- Closes the front of an actuator's tube and holds the seal round its sliding rod.
- Datum: rod axis; z = 0 where the cap meets a 0.4 mm gasket on the tube.
- Tube outline: R15 drawn out to a flat at x = 19, 18 mm wide, with two R3.3 ribs at (-11.4, ±10). Each rib takes an ST2.9 x 19 tapping screw.
- Rod: 20 mm, sliding. O-ring: 20 x 2.
- A rod bush, fixed in the tube, stands 4.2 mm into the cap at 23.9 mm diameter. It carries the rod's side force, and its end face may close the seal's groove.
- The customer's fork comes no nearer than 15 mm to z = 0; the cap and its screw heads must stay clear.
- Load: screw clamping and seal friction only.
- Splash and dust to IP54; 20,000 a year.
- Non-setting sealant goes on both faces of the gasket and on the two cap screws.

With no rod load to carry, the cap can be plastic; glass-filled PA6 keeps its shape under the two screws. It is injection moulded and parted at the face toward the tube.

The bore steps down from 24.2 mm for the bush to 23.2 for the O-ring and 20.4 for the rod. Because the bush closes the groove, every step draws straight out of the mould with no undercut. The radial gap of 1.6 mm squeezes the 2 mm cord by 20%, in a groove 2.8 mm wide, and a short cone leads the ring in.

A 2.5 mm lip in front of the groove makes the cap 9.5 mm long, which with the screw heads stays inside 15. The outline stands 0.25 mm proud of the tube and hides small mismatches. The thick corner toward the flat is cored out from behind, leaving one 2 mm rib, so that it does not sink.

Both screws are on the ribs' side, 30 mm from the flat, and hardly press the gasket there; their holes also lead into the tube. The sealant on gasket and screws has to keep splashes out at both places, so it must not be left off.

The model, in FreeCAD:

```python
"""Front cap."""

import math
import FreeCAD as App
import Part
from FreeCAD import Vector

CAP_LENGTH = 9.5
EDGE = 0.3  # broken edges and lead-ins
TUBE_R = 15
TUBE_FLAT, TUBE_FLAT_HALF = 19, 9
TUBE_BORE_R, TUBE_INNER_FLAT, TUBE_INNER_HALF = 13.5, 17.8, 7.9
RIB_R = 3.3
PORTS = [(-11.4, 10), (-11.4, -10)]
ST29_CLEAR = 3.2
CAP_PROUD, MOULD_DRAFT = 0.25, 0.6
CAP_LIP = 2.5
SEAL_BORE = 23.2
SEAL_WIDTH = 2.8
ROD_BUSH_SEAT = 24.2
ROD_BUSH_SHANK = CAP_LENGTH - CAP_LIP - SEAL_WIDTH
SLIDE_PLAY = 0.2  # a side, between the rod and the cap's lip
ROD_D = 20


def polar(origin, radius, angle):
    return origin[0] + radius * math.cos(math.radians(angle)), origin[1] + radius * math.sin(math.radians(angle))


def heading(a, b):
    return math.degrees(math.atan2(b[1] - a[1], b[0] - a[0]))


def draft_inset(height):
    return height * math.tan(math.radians(MOULD_DRAFT))


def teardrop_angle(radius, flat, half):
    """Where the tangents to a flat leave the circle of a teardrop."""
    return heading((0, 0), (flat, half)) + math.degrees(math.acos(radius / math.hypot(flat, half)))


def tube_outline(grow=0, inset=0, z=0):
    """The tube's outline, drawn in by inset for the draft."""
    centre = (0, 0)
    radius, flat, half = TUBE_R + grow, TUBE_FLAT + grow, TUBE_FLAT_HALF + 0.7 * grow
    rib, blend, corner = RIB_R + grow, 0.8, 1 + grow
    angle = teardrop_angle(radius, flat, half)

    # the rounded corner of the flat
    x, y = polar(centre, 1, angle)
    corner_x = flat - corner
    corner_centre = (corner_x, (radius - corner - corner_x * x) / y)

    # the blends between the tube and the port's rib
    port = PORTS[0]
    port_angle = heading(centre, port)
    distance = math.hypot(*port)
    reach = radius + blend
    spread = math.degrees(math.acos((distance**2 + reach**2 - (rib + blend)**2) / (2 * distance * reach)))
    first, last = port_angle - spread, port_angle + spread
    blend_1, blend_2 = polar(centre, reach, first), polar(centre, reach, last)
    rib_start = heading(port, blend_1)
    rib_end = 2 * port_angle - rib_start

    # centre, radius, start and end angle of each arc
    upper = [
        (corner_centre, corner - inset, 0, angle),
        (centre, radius - inset, angle, first),
        (blend_1, blend + inset, first + 180, rib_start + 180),
        (port, rib - inset, rib_start, rib_end),
        (blend_2, blend + inset, rib_end - 180, last - 180),
    ]
    lower = [((c[0], -c[1]), r, -end, -start) for c, r, start, end in reversed(upper)]
    arcs = upper + [(centre, radius - inset, last, 360 - last)] + lower

    edges = []
    c, r, start, end = arcs[-1]
    previous = Vector(*polar(c, r, end), z)
    for c, r, start, end in arcs:
        points = [Vector(*polar(c, r, a), z) for a in (start, (start + end) / 2, end)]
        if previous.distanceToPoint(points[0]) > 1e-5:
            edges.append(Part.LineSegment(previous, points[0]).toShape())
        edges.append(Part.Arc(*points).toShape())
        previous = points[2]
    return Part.Wire(edges)


def core_outline(inset=0, z=0):
    """One side of the core, from the rib to the teardrop's tangent."""
    radius, flat, half = TUBE_BORE_R - 0.5, TUBE_INNER_FLAT - 0.4, TUBE_INNER_HALF - 0.6
    x, y = polar((0, 0), 1, teardrop_angle(radius, flat, half))
    left, right, low = TUBE_FLAT / 2 + inset, flat - inset, 1 + inset
    return Part.makePolygon([
        Vector(left, low, z),
        Vector(right, low, z),
        Vector(right, (radius - inset - right * x) / y, z),
        Vector(left, (radius - inset - left * x) / y, z),
        Vector(left, low, z),
    ])


cap = Part.makeLoft([tube_outline(CAP_PROUD), tube_outline(CAP_PROUD, draft_inset(CAP_LENGTH), CAP_LENGTH)], True, True)
cap = cap.makeChamfer(EDGE, [e for e in cap.Edges if e.CenterOfMass.z > CAP_LENGTH - 0.01])
cap = cap.cut(Part.makeCylinder(SEAL_BORE / 2, CAP_LENGTH - CAP_LIP))
cap = cap.cut(Part.makeCylinder(ROD_BUSH_SEAT / 2, ROD_BUSH_SHANK))
cap = cap.cut(Part.makeCone(ROD_BUSH_SEAT / 2 + EDGE, ROD_BUSH_SEAT / 2, 1.4))
# the O-ring's lead-in
cap = cap.cut(Part.makeCone(ROD_BUSH_SEAT / 2, SEAL_BORE / 2, 0.7, Vector(0, 0, ROD_BUSH_SHANK)))
cap = cap.cut(Part.makeCylinder(ROD_D / 2 + SLIDE_PLAY, CAP_LENGTH))
for x, y in PORTS:
    cap = cap.cut(Part.makeCone(ST29_CLEAR / 2 + 0.05, ST29_CLEAR / 2 - 0.05, CAP_LENGTH, Vector(x, y, 0)))

# cored out from the tube's side, with a rib left in the middle
core_depth = CAP_LENGTH - CAP_LIP
core_inset = draft_inset(core_depth)
core = Part.makeLoft([core_outline(), core_outline(core_inset, core_depth)], True, True)
core = core.cut(Part.makeCone(TUBE_BORE_R, TUBE_BORE_R + core_inset, core_depth))
cap = cap.cut(core)
cap = cap.cut(core.mirror(Vector(0, 0, 0), Vector(0, 1, 0)))

result = cap
Part.show(result)
```
